In a three-axis camera gimbal, this arm hangs from the yaw motor and carries the roll motor behind the camera. Datum: where the axes cross; z up, y rearward.

- Yaw motor above: 16 mm rotor, face at z = 33, three M1.6 on an 8 mm circle.
- Roll motor: 16 mm across, from y = 28 to 37; its fixed end is at y = 37, three M1.6 on an 11 mm circle. The fork on its rotor reaches back to y = 30.7.
- The camera sweeps a 21 mm radius; the fork's 20 mm ends, out to x = ±29, roll 50° each way.
- Fixed rim above: 20 mm outside, 17 inside, from z = 35.3. A stop 74° wide in front fills it; elsewhere it is open up to z = 37.3. Yaw must reach 125° each way and stop soon after.
- Leads with flat 3 x 1 mm plugs go from the roll shaft to the yaw shaft, both 4 mm hollow, and must be replaceable. The roll motor's own lead leaves its fixed end 5.2 mm above the axis and joins them.
- Fork and camera weigh 60 g and pull 17 N in a hard landing.

200 a year.

Two round drums hold the motors, and an L-shaped beam joins them behind and above the camera's sweep. With a cable duct all the way round the bend, this suits PA12 powder printing.

Leads can't be pushed round a closed bend with plugs on. So the duct, 5 mm wide, lies open along the outside of the beam, with a rebate for a lid, and each drum has a capped recess behind its motor.

The beam is 12 x 7.5 mm. With the duct cut out, it is a channel of about 58 mm³. The 17 N acts some 36 mm ahead of the bend: 0.61 N m, or 11 MPa, well below nylon's 48.

The roll drum starts at y = 31.5, 0.8 mm behind the fork. On the yaw drum's rim stands a tooth 30° wide and 2.3 mm high. Beside a 74° stop it has 360 − 74 − 30 = 256° of travel, so it touches at 128° each way, 3° past the range.

CAD program (FreeCAD, mm):

```python
"""Yaw arm."""

import math
import FreeCAD as App
import Part
from FreeCAD import Vector

GAP = 0.3
DRUM_D, DRUM_FLOOR = 20, 2
SERVO_D = 16
SERVO_L = 9
SERVO_BORE = 4
STATOR_PCD = 11
ROTOR_PCD = 8
SERVO_SEAT = SERVO_D + 0.3
SERVO_ROOM = SERVO_D + 1
M16_FREE = 1.8
YAW_FACE = 33
ROLL_FACE = 28
YAW_DRUM, ROLL_DRUM, BEAM_W, BEAM_H = (27, 34.5), (31.5, 43.5), 12, 7.5
YAW_TOOTH = 30
YAW_TOOTH_H = 2.3
DUCT_W, DUCT_H, DUCT_Z, DUCT_Y, DUCT_R = 5, 2.8, 29.8, 40.6, 5
LID_W, LID_T, LID_FROM = 8, 1.2, 12  # over the yaw arm's duct
DRUM_CAP, DRUM_CAP_T, DRUM_RECESS = 16, 1.2, 14.6


def rod(d, start, end):
    """A cylinder between two points."""
    way = Vector(*end) - Vector(*start)
    return Part.makeCylinder(d / 2, way.Length, Vector(*start), way)


def post(d, z0, z1, at=(0, 0)):
    """An upright cylinder."""
    return Part.makeCylinder(d / 2, z1 - z0, Vector(at[0], at[1], z0))


def block(xs, ys, zs):
    """A box between two values on each axis."""
    return Part.makeBox(*(abs(b - a) for a, b in (xs, ys, zs)), Vector(min(xs), min(ys), min(zs)))


def ring_of(pcd, first, count=3):
    return [(pcd / 2 * math.cos(a), pcd / 2 * math.sin(a)) for a in (math.radians(first + k * 360 / count) for k in range(count))]


def frame_at(origin, z_dir, x_dir):
    z, x = Vector(*z_dir), Vector(*x_dir)
    return App.Placement(Vector(*origin), App.Rotation(x, z.cross(x), z, "ZXY"))


YAW_SEAT = frame_at((0, 0, YAW_FACE), (0, 0, 1), (0, -1, 0))
ROLL_SEAT = frame_at((0, ROLL_FACE, 0), (0, 1, 0), (0, 0, -1))
STATOR_SCREWS, ROTOR_SCREWS = ring_of(STATOR_PCD, 0), ring_of(ROTOR_PCD, 0)


def servo_floor(z, screws):
    """Screw holes and the cables' slot in the floor that starts at z of a motor's seat."""
    holes = [post(M16_FREE, z, z + DRUM_FLOOR, at) for at in screws]
    holes.append(post(SERVO_BORE + 0.4, z, z + DRUM_FLOOR))
    if screws is STATOR_SCREWS:
        holes.append(block((-7, 0), (-1.5, 1.5), (z, z + DRUM_FLOOR)))
    return holes


def rim_sector(inner, outer, z0, z1, angle):
    """A part of a ring about z, with its middle at the rear."""
    sector = Part.makeCylinder(outer / 2, z1 - z0, Vector(0, 0, z0), Vector(0, 0, 1), angle)
    sector = sector.cut(post(inner, z0 - 1, z1 + 1))
    return sector.rotated(Vector(0, 0, 0), Vector(0, 0, 1), 90 - angle / 2)


def bent_band(width, thick, start, y, z, radius):
    """A band whose middle line runs back at z, bends, and runs down at y; both ends lie at start."""
    h = thick / 2
    cy, cz = y - radius, z - radius

    def bend(r):
        return Vector(-width / 2, cy + r * math.sqrt(0.5), cz + r * math.sqrt(0.5))

    def at(py, pz):
        return Vector(-width / 2, py, pz)

    edges = [
        Part.LineSegment(at(start, z + h), at(cy, z + h)),
        Part.Arc(at(cy, z + h), bend(radius + h), at(y + h, cz)),
        Part.LineSegment(at(y + h, cz), at(y + h, start)),
        Part.LineSegment(at(y + h, start), at(y - h, start)),
        Part.LineSegment(at(y - h, start), at(y - h, cz)),
        Part.Arc(at(y - h, cz), bend(radius - h), at(cy, z - h)),
        Part.LineSegment(at(cy, z - h), at(start, z - h)),
        Part.LineSegment(at(start, z - h), at(start, z + h)),
    ]
    profile = Part.Face(Part.Wire([e.toShape() for e in edges]))
    return profile.extrude(Vector(width, 0, 0))


def beam_band(width, thick, start=LID_FROM):
    """A band under the outside of the yaw arm's beam, from drum to drum."""
    top, back = YAW_DRUM[1], ROLL_DRUM[1]
    return bent_band(width, thick, start, back - thick / 2, top - thick / 2, BEAM_H + 2 - thick / 2)


(bottom, top), (front, back) = YAW_DRUM, ROLL_DRUM
drum = post(DRUM_D, bottom, top)
drum = drum.makeFillet(1.5, [e for e in drum.Edges if e.CenterOfMass.z < bottom + 0.01])
part = drum.fuse(rod(DRUM_D, (0, front, 0), (0, back, 0)))
part = part.fuse(beam_band(BEAM_W, BEAM_H, 5))
part = part.fuse(rim_sector(SERVO_ROOM, DRUM_D, top, top + YAW_TOOTH_H, YAW_TOOTH))  # the stop's tooth
part = part.removeSplitter()

# the yaw rotor's seat, and the roll stator's, each with a capped recess behind it
yaw_seat = [post(SERVO_SEAT, 0, SERVO_L)] + servo_floor(-DRUM_FLOOR, ROTOR_SCREWS)
cuts = [s.transformed(YAW_SEAT.toMatrix()) for s in yaw_seat]
cuts.append(post(DRUM_RECESS, bottom, YAW_FACE - DRUM_FLOOR))
cuts.append(post(DRUM_CAP, bottom, bottom + DRUM_CAP_T))
roll_seat = [post(SERVO_ROOM, 0, SERVO_L)] + servo_floor(SERVO_L, STATOR_SCREWS)
cuts += [s.transformed(ROLL_SEAT.toMatrix()) for s in roll_seat]
cuts.append(rod(DRUM_RECESS, (0, ROLL_FACE + SERVO_L + DRUM_FLOOR, 0), (0, back, 0)))
cuts.append(rod(DRUM_CAP, (0, back - DRUM_CAP_T, 0), (0, back, 0)))

# cable duct, which lies open under its lid
cuts.append(bent_band(DUCT_W, DUCT_H, 3, DUCT_Y, DUCT_Z, DUCT_R))
# and under both caps
half = DUCT_W / 2
cuts.append(post(DRUM_CAP, bottom, DUCT_Z).common(block((-half, half), (0, DRUM_CAP), (bottom, DUCT_Z))))
cuts.append(rod(DRUM_CAP, (0, DUCT_Y, 0), (0, back, 0)).common(block((-half, half), (DUCT_Y, back), (0, DRUM_CAP))))
cuts.append(beam_band(DUCT_W, top - DUCT_Z))
cuts.append(beam_band(LID_W + GAP, LID_T))

for tool in cuts:
    part = part.cut(tool)

result = part.removeSplitter()
Part.show(result)
```
